The two rear legs of a drone's landing gear splay apart when it lands. A bar between them holds them together and carries a terrain radar.

Datum: the middle of the bar, on its axis.
- Clamped tees on the legs take the bar's ends in round seats of 20.2 mm. The seats reach out to 226 mm each side, and an M4 bolt crosses each at 204 mm.
- Two radar hangers with 20.6 mm bores have M4 cross bolts at 91 mm each side, turned 8.2° about the bar from the tee bolts.
- Pull or push along the bar: 500 N. Radar: 0.5 kg, shaken at up to 10 g.
- Outdoors, under the spray.
- Yearly need: 20,000.

The seats fix the outside at 20 mm, so wall, material and length are what remain. A 6061-T6 tube with a 1.5 mm wall, sawn and jig-drilled, is enough.

Along the bar, 500 N bears on two walls at one M4 bolt: 500 / (2 × 1.5 × 4) = 42 MPa. The shaken radar puts 25 N on each hanger, 113 mm in from the tee bolt; 2.8 N m over 375 mm³ is 8 MPa. A solid bar would only add mass.

The bar is 446 mm long, so each end stops about 3 mm short of the seat's bottom and the tees close on the legs, not on the bar.

All four holes are 4.5 mm, straight through. The hanger pair is drilled 8.2° round from the tee pair, so the bolts themselves set the radar's tilt. But an unmarked bar also goes in end for end, and the radar then sits 2 × 8.2 = 16.4° off its tilt. So a white R, 10 mm high, marks the end that goes to the drone's right. It is printed on the coat 150 mm from the middle, where hanger and tee leave it in sight, on the end from which the hanger holes are seen turned anticlockwise from the tee holes. For printing, the bar lies in a fixture with a 4 mm pin through one hole of each pair. The wrong way round, the second hole is 2 × 10 × sin 8.2° = 2.9 mm off its pin at the tube's outside, and the pin doesn't go in. Powder coat protects the outside.

The model, in build123d:

```python
"""Rear crossbar."""

from collections import namedtuple
from math import atan2, cos, degrees, radians
from build123d import *

CUT = Mode.SUBTRACT
SIDES = (1, -1)
PITCH = {3: 0.5, 4: 0.7, 5: 0.8, 6: 1, 8: 1.25}  # ISO 261 coarse
CLEAR = {3: 3.4, 4: 4.5, 5: 5.5, 6: 6.6, 8: 9}  # ISO 273 medium
Drilled = namedtuple("Drilled", "at along d depth thread reamed fine sunk", defaults=(0, False, 0, 0))
End = namedtuple("End", "name out face height rise sweep reach roll fold depth tall mid")
FRONT = End("Front", -1, -376, 635, -0.5, 30.5, 792, -4, 112, 70, 81, 12)
REAR = End("Rear", 1, 222, 452, 2.6, 43, 857, 7.5, 125, 36, 58, -22)
SKID_D = 28
SKID_Y = 272
SKID_LEAN = 8
SHOE_T = 3
SKID_Z = SKID_D / 2 + SHOE_T
SKID_PATH = [(-439, 576), (-536.5, SKID_Z), (-400, SKID_Z), (-296, 88), (183, 88), (287, SKID_Z), (451.5, SKID_Z), (247, 398)]
BAR_D, BAR_WALL, BAR_Z, BAR_SHORT = 20, 1.5, {"Front": 364, "Rear": 229}, 19
TEE_BOLT = 38
HANGER_BOLT = 11
TAIL_RADAR = (104, 160, 74)
TAIL_RADAR_SWING = 20
CAMERA = (54, 72, 52)


def outline(points, inset=0):
    """A polygon through (x, y) or (x, y, corner radius)."""
    corners = [tuple(p[:2]) for p in points]
    area = sum(a[0] * b[1] - a[1] * b[0] for a, b in zip(corners, corners[1:] + corners[:1]))
    with BuildSketch() as sketch:
        Polygon(*(corners if area > 0 else corners[::-1]), align=None)
        for x, y, radius in (p for p in points if len(p) > 2):
            fillet(sketch.vertices().sort_by_distance((x, y, 0))[0], radius)
        if inset:
            offset(amount=-inset, kind=Kind.INTERSECTION)
    return sketch.sketch


def tap_drill(hole):
    return round(hole.d - (hole.fine or PITCH[hole.d]), 1)


def drill(holes):
    """Drilled, reamed and tapped holes, each with the drill's point at its depth."""
    tools = []
    for hole in holes:
        r = (tap_drill(hole) if hole.thread else hole.d) / 2
        mouth = [(hole.d / 2, -1), (hole.d / 2, hole.thread), (r, hole.thread)] if hole.thread else [(r, -1)]
        if hole.sunk:
            mouth = [(hole.sunk / 2 + 1, -1), (r, hole.sunk / 2 - r)]
        profile = outline([(0, -1), *mouth, (r, hole.depth - 0.6 * r), (0, hole.depth)])
        tools.append(Plane(hole.at, z_dir=hole.along).location * revolve(Plane.XZ * profile, Axis.Z, mode=Mode.PRIVATE).solid())
    add(tools, mode=CUT)


def spot(place, x=0, y=0, z=0):
    """A point of a frame, seen from outside it."""
    return (place * Location((x, y, z))).position


def way(place, x=0, y=0, z=0):
    """A direction of a frame, seen from outside it."""
    return (spot(place, x, y, z) - place.position).normalized()


def at(x=0, y=0, z=0, rx=0, ry=0, rz=0):
    return Location((x, y, z), (rx, ry, rz))


def skid_place(side):
    return at(0, side * SKID_Y, SKID_Z, rx=side * SKID_LEAN)


def skid_corners():
    return [(x, (z - SKID_Z) / cos(radians(SKID_LEAN))) for x, z in SKID_PATH]


def leg_place(end):
    """The top of a leg in its skid: z up the tube, y square to the skid."""
    (x0, z0), (x1, z1) = skid_corners()[:2] if end is FRONT else skid_corners()[:-3:-1]
    return at(x0, 0, z0, ry=degrees(atan2(x0 - x1, z0 - z1)))


def tee_down(end):
    """From the top of a leg to its crossbar."""
    leg = skid_place(1) * leg_place(end)
    return (leg.position.Z - BAR_Z[end.name]) / way(leg, z=1).Z


def bar_place(end):
    """A crossbar: z along it, x along its tee bolts; and its half length."""
    leg = skid_place(1) * leg_place(end)
    node, up = spot(leg, z=-tee_down(end)), way(leg, z=1)
    return Plane((node.X, 0, node.Z), x_dir=(-up.Z, 0, up.X), z_dir=(0, 1, 0)).location, node.Y - BAR_SHORT


def hanger_place(end):
    """The middle between two hangers on their crossbar, and half their distance."""
    tilt = degrees(atan2(way(bar_place(end)[0], y=1).X, way(bar_place(end)[0], y=1).Z))
    return (at(rz=-tilt), CAMERA[1] / 2) if end is FRONT else (at(rz=-tilt - TAIL_RADAR_SWING), TAIL_RADAR[1] / 2)


def bar_holes(end):
    half, (swing, gap) = bar_place(end)[1], hanger_place(end)
    places = [at(z=s * (half + BAR_SHORT - TEE_BOLT)) for s in SIDES] + [swing * at(z=s * (gap + HANGER_BOLT)) for s in SIDES]
    return [Drilled(spot(p, BAR_D / 2), way(p, -1), CLEAR[4], BAR_D + 3) for p in places]


end = REAR

with BuildPart() as part:
    with BuildSketch():
        Circle(BAR_D / 2)
        Circle(BAR_D / 2 - BAR_WALL, mode=CUT)
    extrude(amount=bar_place(end)[1], both=True)
    drill(bar_holes(end))  # An R, printed on the coat at z = 150, marks the end that goes to the drone's right.

result = part.part
```
